Design the housing over a cart's control electronics. Datum: middle of the handle bar's underside; x right, y away from the operator, z up.

1. The bar, 38 x 8 mm, passes out through both sides. Screws of 4.2 mm come up through it at (±131.5, ±12). It lies on a plate 280 mm wide, flat from y -44 to 36, that closes the underside up to the chin. At each side four leads of 1 mm run out side by side on top of the bar, under a cover.
2. A face plate 1.5 mm thick, 89 mm high and 247 mm wide at its foot, 234 at its top, is centred at y -44, z 68.5, and leans back 23 degrees. Five 22 mm switches sit 3 mm below its middle at x 0, ±57 and ±95, and reach 36 mm behind it. Three lamps sit 31 mm above at x 0 and ±7.
3. A drawer 176 mm wide and 48 mm high closes the back, from z 8, with its face at y 33. Its lower edge is bent to a radius of 8 mm. Inside the housing the bar widens to a bed under the drawer, which fills the back from z 0 to 8, 176 mm wide, and also ends at y 33.
4. A sheet chin closes the underside from (y -42, z 0) to (-65, 20).
5. A horn inside must be heard.
6. It encloses 36 V wiring fused at 30 A. IP40. 300 a year.

Fused wiring at 30 A can still start a fire, so the material is self-extinguishing PC-ABS. The shape has many openings in fixed places, which a mould repeats in every piece.

The core leaves downward, so the walls, 3 mm thick, lean by about a degree or more. The sloping face doesn't draw that way. One slide forms its recess and all its holes, whose walls therefore run along y. The front wall is 2.5 mm, so the switches clamp 4 mm together with the face plate.

Four bosses 15 mm high stand on the bar at the sides and take the screws from below, so none shows on top.

IP40 keeps every gap under 1 mm. The notches for bar and drawer have at most 0.9 mm of play, a rib closes the corner at each end of the drawer, and the horn sounds through four slots 0.9 mm wide. The leads on the bar pass through a notch 1.8 mm high, which leaves 0.8 mm over them.

The model, in CadQuery:

```python
"""Panel housing."""

from math import cos, radians, sin, tan
import cadquery as cq

YOKE_T = 8
YOKE_W = 38
PANEL_Y, PANEL_Z, PANEL_SLOPE = -44, 68.5, 23  # middle of the white face
FACE_TOP_W, FACE_FOOT_W, FACE_H, FACE_T = 234, 247, 89, 1.5
FACE_CHIN, FACE_BROW = 53, 49  # the housing's front, below and above that middle
CASE_WALL, CASE_FOOT_W, CASE_TOP_W, CASE_H = 3, 262, 243, 114
CASE_FRONT, CASE_NAPE, CASE_BACK, CASE_SHELF, CASE_NECK, CASE_CROWN, CASE_DRAFT = -42, 9, 34, 66, 73, 99, 1
FACE_WALL = 2.5
CHIN_R = 4
CASE_SCREWS = [(x, y) for x in (-131.5, 131.5) for y in (-12, 12)]
BOSS_D, BOSS_H, BOSS_HOLE = 8.4, 15, 3.3
CONTROL_X = {"key": -95, "start": -57, "stop": 0, "selector": 57, "horn": 95}
CONTROL_Y = -3
CONTROL_HOLE = 22.3
LAMPS = [(x, 31) for x in (-7, 0, 7)]
TRAY_W = 176
TRAY_H = 48
JAMB_T, JAMB_DEEP, JAMB_LIFT = 1.4, 4, 0.2  # the housing's ribs beside the drawer


def outline(points, plane="XY"):
    """A closed wire. A corner (u, v, r) is rounded by r."""
    sketch = cq.Workplane(plane)
    for i, point in enumerate(points):
        before, after = points[i - 1], points[(i + 1) % len(points)]
        at, size = cq.Vector(*point[:2]), point[2] if len(point) > 2 else 0
        back, on = (cq.Vector(*before[:2]) - at).normalized(), (cq.Vector(*after[:2]) - at).normalized()
        half = back.getAngle(on) / 2
        reach = size / tan(half)
        start, end = at + back * reach, at + on * reach
        sketch = sketch.lineTo(start.x, start.y) if i else sketch.moveTo(start.x, start.y)
        if size:
            middle = at + (back + on).normalized() * (size / sin(half) - size)
            sketch = sketch.threePointArc((middle.x, middle.y), (end.x, end.y))
    return sketch.close()


def mirrored(half):
    """Corners of an outline that is symmetric about u = 0, from those of its right half."""
    return half + [(-u, *rest) for u, *rest in reversed(half)]


def polar(radius, angle):
    return radius * cos(radians(angle)), radius * sin(radians(angle))


def drafted(radius, height, lean):
    """The screws' bosses, or the room of their holes, that widen upward by lean."""
    cone = cq.Solid.makeCone(radius, radius + lean * height, height)
    return (
        cq.Workplane("XY", origin=(0, 0, YOKE_T))
        .pushPoints(CASE_SCREWS)
        .eachpoint(lambda loc: cone.moved(loc), useLocalCoordinates=True)
    )


def along_y(sketch, depth):
    """The room that the wires of a sketch sweep along Y."""
    return cq.Workplane("XY").newObject(
        [cq.Solid.extrudeLinear(wire, [], cq.Vector(0, depth, 0)) for wire in sketch.vals()]
    )


FACE = cq.Plane(origin=(0, PANEL_Y, PANEL_Z), xDir=(1, 0, 0), normal=(0, *polar(1, 180 - PANEL_SLOPE)))


def case_side(inset):
    """The housing as the operator sees it, narrower by inset."""
    lean = (CASE_FOOT_W - CASE_TOP_W) / 2 / CASE_H
    return outline(mirrored([(CASE_FOOT_W / 2 - inset + 10 * lean, -10), (CASE_TOP_W / 2 - inset - 10 * lean, CASE_H + 10)]), "XZ")


def face_outline(gap, plane):
    return outline(mirrored([(FACE_FOOT_W / 2 + gap, -FACE_H / 2 - gap, 2 + gap), (FACE_TOP_W / 2 + gap, FACE_H / 2 + gap, 2 + gap)]), plane)


def face_holes(plane, lamp, play=0):
    controls = cq.Workplane(plane).pushPoints([(x, CONTROL_Y) for x in CONTROL_X.values()]).circle(CONTROL_HOLE / 2 + play)
    return controls.add(cq.Workplane(plane).pushPoints(LAMPS).circle(lamp / 2))


CHIN = FACE.toWorldCoords((0, -FACE_CHIN, 0))


def case_body(wall, front):
    """The housing's outside, or its inside behind these walls. It runs on below the floor."""
    low, brow = (FACE.toWorldCoords((0, v, -front)) for v in (-CASE_H, FACE_BROW - wall))
    back, nape, lean = CASE_BACK - wall, CASE_NAPE - wall, tan(radians(CASE_DRAFT))
    shelf, neck, crown = CASE_SHELF - 0.75 * wall, CASE_NECK - 0.75 * wall, CASE_CROWN - 0.7 * wall
    side = [(low.y, low.z), (back - low.z * lean, low.z), (back - shelf * lean, shelf, 5 - wall), (nape + (crown - neck) * lean, neck, 2 + wall), (nape, crown, 5 - wall), (brow.y, brow.z, 4 - wall)]
    body = outline(side, "YZ").extrude(CASE_FOOT_W, both=True).intersect(case_side(wall).extrude(CASE_H, both=True))
    if not wall:
        body = body.edges().filter(lambda e: abs(e.Center().x) > CASE_TOP_W / 2 - 1 and e.Center().z > 1).fillet(1.8)
    return body


def case_floor():
    """What lies above the housing's lower edge, which rises to the chin."""
    front = FACE.toWorldCoords((0, CASE_H, 0))
    return outline([(CASE_FRONT, 0), (2 * CASE_BACK, 0), (2 * CASE_BACK, front.z), (front.y, front.z), (CHIN.y, CHIN.z, CHIN_R)], "YZ").extrude(CASE_FOOT_W, both=True)


def case_openings():
    """The seat of the face, and the holes for its controls and lamps. A slide forms them, so their walls run along Y."""
    shear = tan(radians(PANEL_SLOPE)) / 2
    seat_plane, hole_plane = (
        cq.Plane(FACE.toWorldCoords((0, v, -FACE_T)), FACE.xDir, FACE.zDir) for v in (shear * FACE_T, -shear * FACE_WALL)
    )
    seat = along_y(face_outline(0.3 + shear * FACE_T, seat_plane), -CASE_H)
    holes = along_y(face_holes(hole_plane, 5, shear * FACE_WALL), FACE_WALL / cos(radians(PANEL_SLOPE)))
    return seat.union(holes)


def case_outside():
    """With its screw bosses, which stand on the handle bar under its covers"""
    return case_body(0, 0).union(drafted(BOSS_D / 2, BOSS_H, -0.02))


def case_inside():
    """A rib at each end of the drawer closes the corner under its bend"""
    spread = 2 * CASE_NECK * tan(radians(0.5))
    ribs = (
        cq.Workplane("XY", origin=(TRAY_W / 2 + JAMB_T, CASE_BACK - CASE_WALL, YOKE_T + JAMB_LIFT))
        .rect(JAMB_T, 2 * JAMB_DEEP)
        .workplane(offset=CASE_NECK)
        .rect(JAMB_T + spread, 2 * JAMB_DEEP + spread)
        .loft(ruled=True)
        .mirror("YZ", union=True)
    )
    return case_body(CASE_WALL, FACE_T + FACE_WALL).cut(ribs)


case = (
    case_outside()
    .intersect(case_floor())
    .cut(case_inside())
    .cut(case_openings())
    .cut(drafted(BOSS_HOLE / 2, BOSS_H - 2.5, -0.01))
)

# notches for the handle bar, the leads on top of it, the drawer and the horn's sound; with these in place, gaps stay under 1
notch = mirrored([(YOKE_W / 2 + 0.8, -1), (YOKE_W / 2 + 0.5, YOKE_T), (2.5, YOKE_T), (2.3, YOKE_T + 1.8)])
case = case.cut(outline(notch, "YZ").extrude(CASE_FOOT_W, both=True))

rear = cq.Plane.named("XZ", (0, CASE_BACK, 0))
depth = CASE_WALL + JAMB_DEEP + 1.5
drawer = mirrored([(TRAY_W / 2 + 0.9, 0), (TRAY_W / 2 + 0.4, YOKE_T + TRAY_H + 0.6)])
case = case.cut(outline(drawer, rear).extrude(depth))
slot = outline(mirrored([(0.9 / 2, 0), (0.9 / 2 - 3 / tan(radians(89)), 3)]), rear).extrude(depth)
for k in range(4):
    case = case.cut(slot.translate((TRAY_W / 2 + 23 + 4 * k, 0, 0)))

result = case
```
